This part closes a servo's gear train, carries its output bearing and mounts it, 50,000 times a year. From the centre of its 39.55 x 19.5 mm joint (x toward the motor, z outward), it meets locating lips 1 mm high with outer faces at x ±18.6 and y ±8.6, four 2 mm screws at ±17.5, ±7.45 reaching z 6.3, a 10 x 3 mm bearing from z 12.2 round a 6 mm shaft at x −10, and 1.5 mm pins at x 1 and 10 ending at z 13.9 and 13.3, whose gears end at z 11.8, but at 10.8 within 5 mm of the first, whose gear is 14.7 mm across from z 8.2 up. It seats on a panel at z 3.6 with M4 screws on 48.5 x 10 mm, clears a 16.8 mm wheel on the shaft up to z 7.7 and a horn from z 16.45, takes an 8.4 x 16 mm label at x 10.2, and stops a shaft lug (3 mm wide, radius 6.9, z 7.7 to 11.5) 96 degrees either side of −x against 0.64 N m.

Glass-filled nylon gives stiff seats in a thin moulded shell: 1.05 mm walls and a 1.2 mm roof. The mould parts at the ears' underside, where the outline is widest, and the walls narrow by 0.5 degrees both ways from there.

One core forms the chamber and every seat, so the bearing and pins stay in line with each other. The bearing is a light press, 0.03 mm, against a shoulder. The pins are push fits, so the case lifts off by hand.

Two blocks 3 mm thick hang from the roof as stops. They overlap the lug by about 1.6 x 2.9 mm. At 0.64 / 0.0061 = 105 N that is 23 MPa.

The screws reach 6.3 mm in. Their pilots are cored much deeper, so that the posts don't become thick lumps. The ears are 2.7 mm thick, with a 0.5 mm blend and a gusset at the root. Their holes are 4.4 mm and open to the tips.

The part in FreeCAD (millimetres):

```python
"""Top case. Z counts from the servo's bottom, so the joint, z 0 in the brief, lies at SEAM_Z."""

from math import acos, degrees, radians, sqrt, tan

import FreeCAD as App
import Part
from FreeCAD import Vector

CASE_L, CASE_W, CASE_H = 39.55, 19.5, 39.55
CASE_R, WALL, DRAFT = 1.1, 1.05, 0.5
SEAM_Z = 23.4
TOP_Z = 37.7
OUTPUT_X = -10
SCREW_X, SCREW_Y = 17.5, 7.45
CORNERS = [(i * SCREW_X, j * SCREW_Y) for i in (-1, 1) for j in (-1, 1)]
BLEND = 0.35
LEAD_IN = 0.3
PLAY = 0.1
SEAM_BREAK = 0.15
GRIP = 0.03
PUSH = 0.01
END_FLOAT = 0.1
STAGES = [(0.3, 8, 53, 0.15, 25), (0.3, 12, 48, 0.3, 25), (0.45, 9, 31, 0.2, 25), (0.55, 11, 29, 0.2, 25)]
FACES = [1.1, 2, 3.6, 5.1]  # face width of each wheel
WHEEL_GAP = 0.5  # between wheels that overlap
CENTRES = [m * (pinion + wheel) / 2 for m, pinion, wheel, *_ in STAGES]
PIN_X = OUTPUT_X + CENTRES[3]
SHORT_PIN_X = PIN_X + CENTRES[1]
PIN_D, CENTRE_PIN_L, SHORT_PIN_L, CENTRE_PIN_Z, SHORT_PIN_Z = 1.5, 18, 10, 19.3, 26.7
GEAR1_Z = 21.9
GEAR2_Z = GEAR1_Z + FACES[0] + WHEEL_GAP
OUTPUT_Z = GEAR2_Z + FACES[1] + WHEEL_GAP
GEARS_TOP = OUTPUT_Z + FACES[3] + WHEEL_GAP + FACES[2]
GEAR3_HUB_Z = 34.2
TRAVEL = 180
OVERRUN = 6
UPPER, UPPER_Z = (6, 10, 3), 35.6  # ball bearing MR106ZZ
RACE = 0.55
RELIEF = 0.15
LUG_W = 3
PILOT_D = 1.75
EAR_SPAN, EAR_W, EAR_Z, EAR_T, EAR_R = 55.36, 18.8, 27, 2.7, 1.2
EAR_PITCH_X, EAR_PITCH_Y, EAR_HOLE, EAR_SLOT = 48.5, 10, 4.4, 3  # standard servo mounting pattern
EAR_HOLES = [(i * EAR_PITCH_X / 2, j * EAR_PITCH_Y / 2) for i in (-1, 1) for j in (-1, 1)]
GUSSET_T, GUSSET_H, EAR_BLEND, TOP_CHAMFER, BEVEL_X = 1.2, 1.6, 0.5, 1, 15
PAD_H, PAD_R, PAD_TAIL_R, BOSS_D, SHAFT_HOLE = 0.5, 8, 4, 12.2, 6.6
LABEL_X, LABEL_L, LABEL_W, LABEL_R, LABEL_T, LABEL_GAP = 10.2, 8.4, 16, 1.2, 0.2, 0.2
ROOF, TOP_POST_R, TOP_PIN_BOSS_D, STOP_R, STOP_T, STOP_Z = 1.2, 1.9, 4.2, 5.3, 3, 32
SHORT_PIN_BOSS_D = 3.4  # it stays outside the rim of the gear on the pin at x 1
PILOT_TOPS = (35.8, 33)  # the screw posts are cored up to the roof and to the bevel
UP = Vector(0, 0, 1)


def edges_at(solid, z):
    """The edges that lie level at height z."""
    return [e for e in solid.Edges if abs(e.CenterOfMass.z - z) < 1e-4]


def drafted(outline, z0, z1, angle=DRAFT, blend=0):
    """An outline raised or sunk from z0 to z1, narrowing by the draft angle; blend rounds its far edges."""
    inset = abs(z1 - z0) * tan(radians(angle))
    solid = Part.makeLoft([outline(z0, 0), outline(z1, inset)], True, True)
    return solid.makeFillet(blend, edges_at(solid, z1)) if blend else solid


def boss(places, d, z0, z1, angle=DRAFT):
    """Round bosses or cored holes, d across at z0 and narrowing toward z1."""
    high = abs(z1 - z0)
    axis = Vector(0, 0, 1 if z1 > z0 else -1)
    solids = []
    for x, y in places:
        base = Vector(x, y, z0)
        if angle:
            solids.append(Part.makeCone(d / 2, d / 2 - high * tan(radians(angle)), high, base, axis))
        else:
            solids.append(Part.makeCylinder(d / 2, high, base, axis))
    return solids


def hole(places, d, z0, z1, angle=0, lead_in=0):
    """Holes that open at z0, with a lead-in chamfer there."""
    tools = boss(places, d, z0, z1, angle)
    if lead_in:
        tools += boss(places, d + 2 * lead_in, z0, z0 + (lead_in if z1 > z0 else -lead_in), 45)
    return tools


def joined(edges):
    """A closed wire through the edges, with straight lines between them."""
    loop = []
    for edge, following in zip(edges, edges[1:] + edges[:1]):
        start = edge.valueAt(edge.LastParameter)
        end = following.valueAt(following.FirstParameter)
        loop += [edge, Part.makeLine(start, end)]
    return Part.Wire(loop)


def rounded(length, width, radius, z, inset=0):
    x, y = length / 2 - radius, width / 2 - radius
    centres = [(x, y), (-x, y), (-x, -y), (x, -y)]
    return joined([
        Part.makeCircle(radius - inset, Vector(cx, cy, z), UP, 90 * i, 90 * i + 90)
        for i, (cx, cy) in enumerate(centres)
    ])


def room(post_r, z, inset=0):
    """The inside of a case part, between its walls and corner posts."""
    x, y = INNER_X - inset, CASE_W / 2 - WALL - inset
    r = post_r + inset
    u, v = SCREW_X - r, SCREW_Y - r

    def post(i, j, start):
        return Part.makeCircle(r, Vector(i * SCREW_X, j * SCREW_Y, z), UP, start, start + 90)

    def wall(x0, y0, x1, y1):
        return Part.makeLine(Vector(x0, y0, z), Vector(x1, y1, z))

    return joined([
        post(1, 1, 180), wall(x, v, x, -v),
        post(1, -1, 90), wall(u, -y, -u, -y),
        post(-1, -1, 0), wall(-x, -v, -x, v),
        post(-1, 1, 270), wall(-u, y, u, y),
    ])


OUTPUT, PIN, SHORT_PIN = ([(x, 0)] for x in (OUTPUT_X, PIN_X, SHORT_PIN_X))
INNER_X = CASE_L / 2 - WALL


def pear(x0, r0, x1, r1, z, inset=0):
    """Two circles on the X axis, joined by their tangents."""
    a = degrees(acos((r0 - r1) / (x1 - x0)))
    return joined([
        Part.makeCircle(r0 - inset, Vector(x0, 0, z), UP, a, 360 - a),
        Part.makeCircle(r1 - inset, Vector(x1, 0, z), UP, 360 - a, 360 + a),
    ])


def beyond_bevel(depth=0):
    """The space outside the 45 degree bevel, or outside a plane at some depth under it."""
    x, size = BEVEL_X - depth * sqrt(2), CASE_W
    points = [(x - size, TOP_Z + size), (x + size, TOP_Z - size), (x + size, TOP_Z + size), (x - size, TOP_Z + size)]
    profile = Part.makePolygon([Vector(px, -CASE_W, pz) for px, pz in points])
    return Part.Face(profile).extrude(Vector(0, 2 * CASE_W, 0))


def gear_chamber():
    chamber = drafted(lambda z, inset: room(TOP_POST_R, z, inset), SEAM_Z, TOP_Z - ROOF, blend=BLEND)
    return chamber.cut(beyond_bevel(WALL))


def case_outline(z, inset):
    return rounded(CASE_L, CASE_W, CASE_R, z, inset)


ceiling, pad_top, ear_top = TOP_Z - ROOF, TOP_Z + PAD_H, EAR_Z + EAR_T

# shell, widest at the ears' underside, where the mould parts
upper = drafted(case_outline, EAR_Z, TOP_Z)
upper = upper.makeChamfer(TOP_CHAMFER - 0.05, edges_at(upper, TOP_Z))
lower = drafted(case_outline, EAR_Z, SEAM_Z)
lower = lower.makeChamfer(SEAM_BREAK, edges_at(lower, SEAM_Z))
top = upper.fuse(lower).removeSplitter().cut(beyond_bevel())

# ears with open holes, a blend at the root and a gusset
ears = drafted(lambda z, inset: rounded(EAR_SPAN, EAR_W, EAR_R, z, inset), EAR_Z, ear_top, 1, blend=LEAD_IN)
top = top.fuse(ears).removeSplitter()
root = CASE_L / 2 + EAR_BLEND - PLAY
tip = EAR_SPAN / 2 - PLAY
for side in (-1, 1):
    half = CASE_W / 2 - CASE_R
    points = [
        (root - EAR_BLEND, ear_top + EAR_BLEND),
        (INNER_X, ear_top + EAR_BLEND),
        (INNER_X, ear_top - EAR_BLEND),
        (root, ear_top - EAR_BLEND),
        (root, ear_top),
    ]
    points = [Vector(side * x, -half, z) for x, z in points]
    reach = EAR_BLEND / sqrt(2)
    middle = Vector(side * (root - reach), -half, ear_top + EAR_BLEND - reach)
    arc = Part.Arc(points[-1], middle, points[0]).toShape()
    profile = Part.Wire(Part.makePolygon(points).Edges + [arc])
    top = top.fuse(Part.Face(profile).extrude(Vector(0, 2 * half, 0))).removeSplitter()
for side in (-1, 1):
    points = [(INNER_X, ear_top - 1), (tip, ear_top - 1), (tip, ear_top), (INNER_X, ear_top + GUSSET_H)]
    points = [Vector(side * x, -GUSSET_T / 2, z) for x, z in points]
    profile = Part.makePolygon(points + points[:1])
    top = top.fuse(Part.Face(profile).extrude(Vector(0, GUSSET_T, 0))).removeSplitter()
for x, y in EAR_HOLES:
    slot = Part.makeCylinder(EAR_HOLE / 2, EAR_T)
    slot = slot.fuse(Part.makeBox(EAR_HOLE, EAR_SLOT, EAR_T, Vector(0, -EAR_SLOT / 2, 0))).removeSplitter()
    slot.Placement = App.Placement(Vector(x, y, EAR_Z), App.Rotation(UP, 0 if x > 0 else 180))
    top = top.cut(slot)

# pear-shaped pad, bearing boss and label recess
pad = drafted(lambda z, inset: pear(OUTPUT_X, PAD_R, PIN_X, PAD_TAIL_R, z, inset), TOP_Z, pad_top, 10)
top = top.fuse(pad).removeSplitter()
bearing_boss = boss(OUTPUT, BOSS_D, pad_top, CASE_H, 3)[0]
bearing_boss = bearing_boss.makeFillet(LEAD_IN, edges_at(bearing_boss, CASE_H))
top = top.fuse(bearing_boss).removeSplitter()
recess = rounded(LABEL_L + 2 * LABEL_GAP, LABEL_W + 2 * LABEL_GAP, LABEL_R + LABEL_GAP, TOP_Z - LABEL_T)
recess = Part.Face(recess).extrude(Vector(0, 0, LABEL_T))
top = top.cut(recess.translated(Vector(LABEL_X, 0, 0)))

# gear chamber, bearing seat, pin seats, stops and screw pilots
top = top.cut(gear_chamber())
seats = boss(OUTPUT, BOSS_D, ceiling, UPPER_Z, 1)
seats += boss(PIN, TOP_PIN_BOSS_D, ceiling, GEAR3_HUB_Z + END_FLOAT, 5)
seats += boss(SHORT_PIN, SHORT_PIN_BOSS_D, ceiling, GEARS_TOP + END_FLOAT, 10)
for seat in seats:
    top = top.fuse(seat).removeSplitter()


def stop_outline(side, z, inset):
    x0, x1 = STOP_R + inset, CASE_W / 2 - LEAD_IN - inset
    y = -side * (LUG_W + STOP_T) / 2
    half = STOP_T / 2 - inset
    points = [(x0, y - half), (x1, y - half), (x1, y + half), (x0, y + half), (x0, y - half)]
    return Part.makePolygon([Vector(px, py, z) for px, py in points])


for side in (-1, 1):
    stop = drafted(lambda z, inset: stop_outline(side, z, inset), ceiling, STOP_Z)
    stop.Placement = App.Placement(Vector(OUTPUT_X, 0, 0), App.Rotation(UP, side * (180 - TRAVEL / 2 - OVERRUN)))
    top = top.fuse(stop).removeSplitter()

holes = hole(OUTPUT, UPPER[1] - GRIP, UPPER_Z, UPPER_Z + UPPER[2], lead_in=LEAD_IN)
holes += hole(OUTPUT, UPPER[1] - 2 * RACE, UPPER_Z, UPPER_Z + UPPER[2] + RELIEF)
holes += hole(OUTPUT, SHAFT_HOLE, UPPER_Z, CASE_H)
holes += hole(PIN, PIN_D + PUSH, GEAR3_HUB_Z + END_FLOAT, CENTRE_PIN_Z + CENTRE_PIN_L + END_FLOAT, lead_in=LEAD_IN)
holes += hole(SHORT_PIN, PIN_D + PUSH, GEARS_TOP + END_FLOAT, SHORT_PIN_Z + SHORT_PIN_L + END_FLOAT, lead_in=LEAD_IN)
holes += hole(CORNERS[:2], PILOT_D, SEAM_Z, PILOT_TOPS[0], DRAFT, LEAD_IN)
holes += hole(CORNERS[2:], PILOT_D, SEAM_Z, PILOT_TOPS[1], DRAFT, LEAD_IN)
for tool in holes:
    top = top.cut(tool)

result = top.removeSplitter()
Part.show(result)
```
